Front cover for the base of a round robot, 2,000 a year. Heights are from the floor, the centre is the datum, and the nose points to -y.

The body has radius 250 at its lower edge, height 38. The next shell starts at 254. A rear shell's edge stands at y 76.6 at the bottom and leans forward 1 degree. A steel rim of radius 246, at 67 to 72, should centre the cover and take knocks; from y -89 to 55 it is cut away for the wheels, and behind y 55 it is cut to 233.8 each side.

A laser scanner, 70 across at (0, -184), stands up through the cover. It scans at 226 to 249 and needs 220 degrees of free view. A rubber gutter is stretched over it, 88 across up to 208.5 and 74 across from there to 212, and catches what runs down beside it. The gutter's flap, 88 wide, stands at y -132 up to 251 and closes the way behind the scanner. A flat window with three 8.6 mm studs, at x 0 and ±27, height 187, bears on the inside at y -235. Two posts have M4 threads at x ±105.5, height 244, in faces at y -92.5.

Technicians take the cover off forward. Drinks run down it.

Slot, pockets and screw seats in one curved shell call for injection moulding. ABS, 3 mm thick, takes knocks and wiping. The wall narrows upward by 0.65 degrees, which is its draft.

Inside, it stands 0.65 mm off the steel rim, close enough to be centred. The rear ends are 234.8 mm from the middle inside, so they just pass the rim's 233.8 when the cover slides forward.

For the scanner, a slot opens from 212 up. Its back wall is a V swept 27 degrees, which leaves about 240 degrees of view. The notch round the scanner has a radius of 39, 4 mm clear of it and 2 mm clear of the gutter's collar, and a curb 3 mm high turns spills away. What still gets past the curb falls into the gutter.

Two pockets, 13 mm wide and open to the top, run back to the posts, so both screws are driven from the front. A hollow 10 mm deep gives the window a flat seat in the round wall, with three 9 mm holes. A 4 mm pinhole lies below it.

The part in CadQuery (millimetres):

```python
"""Skirt."""

import math
import cadquery as cq

SKIRT_Z = 38
SLOT_Z0, SLOT_Z1 = 212, 254
SEAM_Z = 303
WAIST_Z = 465
PILLAR_Z = 1234
WALL = 3
SEAM = 0.6
BODY_R = [(SKIRT_Z, 250), (SEAM_Z, 247), (WAIST_Z, 249), (PILLAR_Z, 243)]  # z, radius; the taper is the moulds' draft
SLOT_NOSE = (32, -143)
SLOT_SWEEP = 27  # of the slot's back wall
SCOOP_W, SCOOP_H, SCOOP_DEPTH = 126, 36, 10
SCOOP_DRAFT = 0.6
EYE_Z, EYE_D, EYE_PITCH = 187, 9, 27
SKIRT_PINHOLE_Z = 155
SKIRT_TOP = SLOT_Z1 - SEAM  # behind the slot, its seam with the band
JOINT_Y, JOINT_LEAN = 76, 1  # its joint with the rear skirt, at the lower edge
NOTCH_R, CURB = 39, (2, 3)  # round the lidar, and open to the rear; the curb turns spills away
POCKET_W, POCKET_Z, POCKET_SCREW_Z = 13, 236, 244  # in the slot's back wall
CLEAR = {3: 3.4, 4: 4.5, 5: 5.5, 6: 6.6}
PIVOT_Y = -80
CARRIER_X = 140
CARRIER = 40
BUSH_L = 30
SLEEVE_L = 34
PIVOT_POST = 25
SLEEVE_X = CARRIER_X - CARRIER / 2 - (SLEEVE_L - BUSH_L) / 2
PIVOT_POSTS = [(side * (SLEEVE_X - PIVOT_POST / 2), PIVOT_Y) for side in (-1, 1)]
LIDAR_Y = -184


def tan(degrees):
    return math.tan(math.radians(degrees))


def radius(z):
    """The body's outer radius at a height."""
    (z0, r0), (z1, r1) = next((pair for pair in zip(BODY_R, BODY_R[1:]) if z <= pair[1][0]), BODY_R[-2:])
    return r0 + (r1 - r0) * (z - z0) / (z1 - z0)


def drum(z0, z1, inset, like):
    """The body's cone from z0 to z1, with the taper that it has at the height `like`."""
    slope = radius(like + 0.5) - radius(like - 0.5)
    r0, r1 = (radius(like) + slope * (z - like) - inset for z in (z0, z1))
    cone = cq.Solid.makeCone(r0, r1, z1 - z0, cq.Vector(0, 0, z0), cq.Vector(0, 0, 1))
    return cq.Workplane(obj=cone).rotate((0, 0, 0), (0, 0, 1), 90)


def slot(inset=0.0):
    """The room in front of the lidar slot's back wall, from the slot's floor up."""
    (x, y), far = SLOT_NOSE, 330
    outlines = []
    for z in (SLOT_Z0 - inset, SEAM_Z + 80):
        back = inset + (z - SLOT_Z0) * tan(1)
        nose = (x - back * tan(SLOT_SWEEP / 2), y + back)
        wing = (far, nose[1] + (far - nose[0]) * tan(SLOT_SWEEP))
        points = [(-far, -far), (far, -far), wing, nose, (-nose[0], nose[1]), (-wing[0], wing[1])]
        outlines.append(cq.Wire.makePolygon([cq.Vector(px, py, z) for px, py in points], close=True))
    return cq.Workplane(obj=cq.Solid.makeLoft(outlines, True))


def scoop(inset=0.0):
    """The hollow under the slot in which the docking eyes lie."""
    outlines = []
    for depth, shrink in ((-2, -3), (SCOOP_DEPTH + inset, 9)):
        half, low = SCOOP_W / 2 - shrink * 0.4 + inset, SLOT_Z0 - SCOOP_H + shrink * 0.5 - inset
        drafted = cq.Plane(
            origin=(0, depth - radius(SLOT_Z0) - EYE_Z * tan(SCOOP_DRAFT), 0),
            xDir=(1, 0, 0),
            normal=(0, -1, tan(SCOOP_DRAFT)),
        )
        points = [(-half - 8, SLOT_Z0 + 14), (-half + 18, low), (half - 18, low), (half + 8, SLOT_Z0 + 14)]
        outline = cq.Sketch().polygon([*points, points[0]]).vertices("<Y").fillet(30 + inset)
        outlines.append(outline.moved(drafted.location))
    return cq.Workplane("XY").placeSketch(*outlines).loft(ruled=True)


def holes(y, spots, d, depth):
    """Bores along y at these (x, z), to this depth on both sides of the plane at y."""
    return cq.Workplane("XZ", origin=(0, y, 0)).pushPoints(spots).circle(d / 2).extrude(depth, both=True)


EYES = [(k * EYE_PITCH, EYE_Z) for k in (-1, 0, 1)]
SCOOP_Y = SCOOP_DEPTH - radius(SLOT_Z0)
POST_FRONT = PIVOT_Y - PIVOT_POST / 2
POCKET_SCREWS = [(x, POCKET_SCREW_Z) for x, _ in PIVOT_POSTS]


def before_joint():
    """All that lies before the joint of skirt and band with the rear skirt."""
    joint = [(JOINT_Y - (z - SKIRT_Z) * tan(JOINT_LEAN), z) for z in (0, WAIST_Z)]
    return cq.Workplane("YZ").polyline([(-330, 0), *joint, (-330, WAIST_Z)]).close().extrude(330, both=True)


def screw_pockets(inset=0.0):
    """Two pockets, open to the top, reach from the slot's back wall to the pivot posts."""
    back = POST_FRONT - WALL + inset - (POCKET_SCREW_Z + CLEAR[4] - POCKET_Z + inset) * tan(0.55)
    width, length, height = POCKET_W + 2 * inset, 30, 40
    spread = 2 * height * tan(0.55)
    return (
        cq.Workplane("XY", origin=(PIVOT_POSTS[1][0], back - length / 2, POCKET_Z - inset))
        .rect(width, length)
        .workplane(offset=height)
        .rect(width + spread, length + spread)
        .loft(ruled=True)
        .mirror("YZ", union=True)
    )


def lidar_notch(grow, z0, z1, draft=1):
    """The way for the lidar through the slot's floor and back wall."""
    r0 = NOTCH_R + grow
    r1 = r0 + (z1 - z0) * tan(draft)
    return (
        cq.Workplane("XY", origin=(0, LIDAR_Y + 40, z0))
        .slot2D(80 + 2 * r0, 2 * r0, 90)
        .workplane(offset=z1 - z0)
        .slot2D(80 + 2 * r1, 2 * r1, 90)
        .loft(ruled=True)
    )


def skirt_room(inset, top=SKIRT_TOP):
    """What the skirt's wall holds, this far behind its outside."""
    return (
        drum(SKIRT_Z - 10 * bool(inset), top, inset, like=200)
        .cut(slot(inset))
        .cut(scoop(inset))
        .cut(screw_pockets(inset))
    )


skirt = (
    skirt_room(0)
    .union(lidar_notch(CURB[0] + 0.1, SLOT_Z0, SLOT_Z0 + CURB[1], -1))
    .cut(skirt_room(WALL, SKIRT_TOP + 5))
    .intersect(before_joint())
    .cut(lidar_notch(0, SLOT_Z0 - WALL, SKIRT_TOP + 1))
    .cut(holes(POST_FRONT, POCKET_SCREWS, CLEAR[4], WALL + 1))
    .cut(holes(SCOOP_Y, EYES, EYE_D, WALL + 1))
    .cut(holes(-radius(SKIRT_PINHOLE_Z), [(0, SKIRT_PINHOLE_Z)], 4, WALL + 1))
)

result = skirt
```
